The flange of a plastic hose connector stands on an aluminium beam, and the gap between them must hold a vacuum of 30 kPa.

- The flange is 80 x 76 mm with corners of 3 mm radius. Datum: its centre.
- Four round feet, 8.5 mm across, at x ±31, y ±25, hold the gap at 1 mm and carry the screws.
- A pilot passes through the middle. With the fillet at its root it is 59.6 mm across.
- The seal should not show beyond the flange.
- The flange is 3 mm ABS and must not be bowed by the seal.
- Indoors, 5 to 40 °C, board dust. One per gripper, 600 a year.

Solid rubber squeezed enough to seal would push hard on a 3 mm plastic flange between its screws. Soft closed-cell EPDM foam seals with little force, and air does not pass through its cells. At 1.5 mm thick it is squeezed 33% in the 1 mm gap.

The outline is 79 x 75 mm, half a millimetre inside the flange all round. The middle hole of 60 mm clears the pilot and its fillet. Holes of 10 mm leave 0.75 mm round each foot, so that no foam is caught under one and lifts the flange. Between these holes and the middle one there is still 4.8 mm of foam.

The shape is flat with plain holes, so a steel-rule die cuts it in one stroke.

The part in FreeCAD (millimetres):

```python
"""Port gasket."""

import FreeCAD as App
import Part
from FreeCAD import Vector

PORT_D = 60
FLANGE = (80, 76)
FLANGE_R = 3
PORT_SCREWS = [(sx * 31, sy * 25) for sx in (-1, 1) for sy in (-1, 1)]
FOOT_D = 8.5
FOOT_PLAY = 1.5
FOAM_T = 1.5
PORT_GASKET = (FLANGE[0] - 1, FLANGE[1] - 1)

gasket = Part.makeBox(
    PORT_GASKET[0], PORT_GASKET[1], FOAM_T,
    Vector(-PORT_GASKET[0] / 2, -PORT_GASKET[1] / 2, 0),
)
corners = [e for e in gasket.Edges if e.BoundBox.ZLength > FOAM_T / 2]
gasket = gasket.makeFillet(FLANGE_R, corners)

holes = [Part.makeCylinder(PORT_D / 2, FOAM_T + 2, Vector(0, 0, -1))]
for x, y in PORT_SCREWS:
    holes.append(Part.makeCylinder((FOOT_D + FOOT_PLAY) / 2, FOAM_T + 2, Vector(x, y, -1)))
gasket = gasket.cut(holes)

result = gasket
Part.show(result)
```
